- Leads water from a G1/2 shower outlet into the rubber liner of a metal hose, and seals both.
- Above: a washer Ø18.5 × Ø11 × 2, pressed by the outlet's flat end.
- Below: a Ø18.5 flange, 0.8 mm thick with a Ø14.5 hole, which the hose nut draws upwards. The nut's thread leaves Ø19.1 free.
- Liner: EPDM, Ø8 inside, Ø10.5 outside. A metal ferrule is crimped over it, 11 mm long from the nut-side flange's upper face, with inward beads at 4.5 and 8.0 mm.
- Flow 9 l/min, with at least 30 mm² of passage.
- 16 bar proof at up to 70 °C. The liner then pulls with about 80 N; the casing takes any tug on the hose.
- Quantity: 12,000 a year.

This small round part with sharp barbs is turned from brass CW617N bar. The flange's seal face is finished in a second set-up, because the washer seals on it.

The 6.4 mm bore gives 32 mm² and leaves 0.8 mm of wall in an 8 mm stem that fits the liner. The stem is 12 mm long, so it supports the liner under the whole ferrule.

Three barbs, 0.3 mm high and 3.5 mm apart, slope gently towards the tip and steeply towards the flange. The liner pushes on easily and catches when it is pulled. The two lower barbs end 5.0 and 8.5 mm below the flange, so each ferrule bead presses rubber in just behind one of them. A turning tool reaches every flank.

The flange is 18.5 mm across, like the washer, and 1.5 mm thick. It is clamped between washer and hose flange.

CAD program (OpenSCAD, mm):

```openscad
// Hose tail.

$fn = 96;

TAIL_FLANGE = 18.5;
TAIL_T = 1.5;
TAIL_D = 8;
TAIL_L = 12;
TAIL_BORE = 6.4;
BARB_H = 0.3;
BARB_L = 3.5;
BARBS = 3;

TAIL_BARBS = concat(
    [[TAIL_D / 2, -TAIL_L]],
    [for (k = [1 : BARBS], p = [[BARB_H, 0.9], [BARB_H, 0.4], [0, 0]])
        [TAIL_D / 2 + p[0], k * BARB_L - TAIL_L - p[1]]]
);

r = TAIL_D / 2;
flange = TAIL_FLANGE / 2;
bore = TAIL_BORE / 2;

module tail() {
    rotate_extrude()
        polygon(concat(
            [[bore, -TAIL_L]],
            TAIL_BARBS,
            [[r, 0], [flange, 0], [flange, TAIL_T], [bore, TAIL_T]]
        ));
}

tail();
```
